- An outer cover over the front, top and rear of a control cabinet. It carries the controls and lets the fan's air out.
- Datum: middle of the cabinet's plan, at floor level; the front is at y = -425 mm.
- Cabinet body: 614 mm wide, 850 mm deep, top at 1640 mm.
- Spacer bars 16 mm thick and 70 mm long stand on front and rear, centred at x = ±223 mm, 480 and 1450 mm up.
- Cheeks of 2 mm sheet are welded in at both sides, and close the gap to the body from 370 mm up. The bars are welded to the hood too, and screwed to the body from inside.
- Two 22 mm push buttons at x = 55 and 117 mm and a 22 mm emergency stop at x = 179 mm face forward, 1600 mm up. The body is cut away behind them.
- A 0.45 kg signal tower stands on top at (-160, -280), with M4 screws 104 mm apart and a 6 mm cable.
- Air: 150 m³/h, leaving a slot in the body's top.
- Dusty shop. 60 needed each year.

Air has to leave without an opening that dust can fall into, so the hood stands off the body and the air turns down behind it. It is one strip of 2 mm S235, 520 mm wide, rolled at two top corners to 70 mm radius.

At 886 mm deep it leaves exactly the bars' 16 mm at front and rear. Between the bars that gives 2 × 16 × 376 = 12 000 mm², and 150 m³/h passes at 3.5 m/s. The top is at 1745 mm, which leaves 103 mm above the body for leads to bend.

Front and rear reach down to 320 mm, with 50 mm radius corners. The buttons sit in 22.3 mm holes. The tower's foot gets two holes for press-in nuts and a 16 mm hole for its cable.

CAD program (CadQuery, mm):

```python
"""Cabinet hood."""

import cadquery as cq

CLINCH_HOLE = 5.4  # for M4 self-clinching nuts
SHEET = 2
CONTROL_HOLE = 22.3
CAB_D = 850
CAB_R = 70
HOOD_W, HOOD_PROUD, HOOD_TOP, HOOD_FOOT, HOOD_CORNER = 520, 18, 1745, 320, 50
CAB_BUTTONS = [(x, 1600) for x in (55, 117, 179)]
TOWER = (-160, -280, HOOD_TOP)
TOWER_SCREWS = [(-52, 0), (52, 0)]


def wrap(depth, foot, top, radius):
    """A block across the hood, with its two top edges rounded."""
    return (
        cq.Workplane("XY", origin=(0, 0, foot))
        .box(HOOD_W, 2 * depth, top - foot, centered=(True, True, False))
        .edges("|X and >Z")
        .fillet(radius)
    )


depth = CAB_D / 2 + HOOD_PROUD

# The bent sheet, with round corners at its feet
hood = (
    wrap(depth, HOOD_FOOT, HOOD_TOP, CAB_R)
    .cut(wrap(depth - SHEET, HOOD_FOOT, HOOD_TOP - SHEET, CAB_R - SHEET))
    .edges("|Y and <Z")
    .fillet(HOOD_CORNER)
)

# Control buttons
buttons = (
    cq.Workplane("XZ", origin=(0, -depth, 0))
    .pushPoints(CAB_BUTTONS)
    .circle(CONTROL_HOLE / 2)
    .extrude(-SHEET)
)

# Signal tower: holes for self-clinching nuts, and the cable hole between them
tower = (
    cq.Workplane("XY", origin=TOWER)
    .pushPoints(TOWER_SCREWS)
    .circle(CLINCH_HOLE / 2)
    .extrude(-SHEET)
)
cable = cq.Workplane("XY", origin=TOWER).circle(16 / 2).extrude(-SHEET)

result = hood.cut(buttons).cut(tower).cut(cable)
```
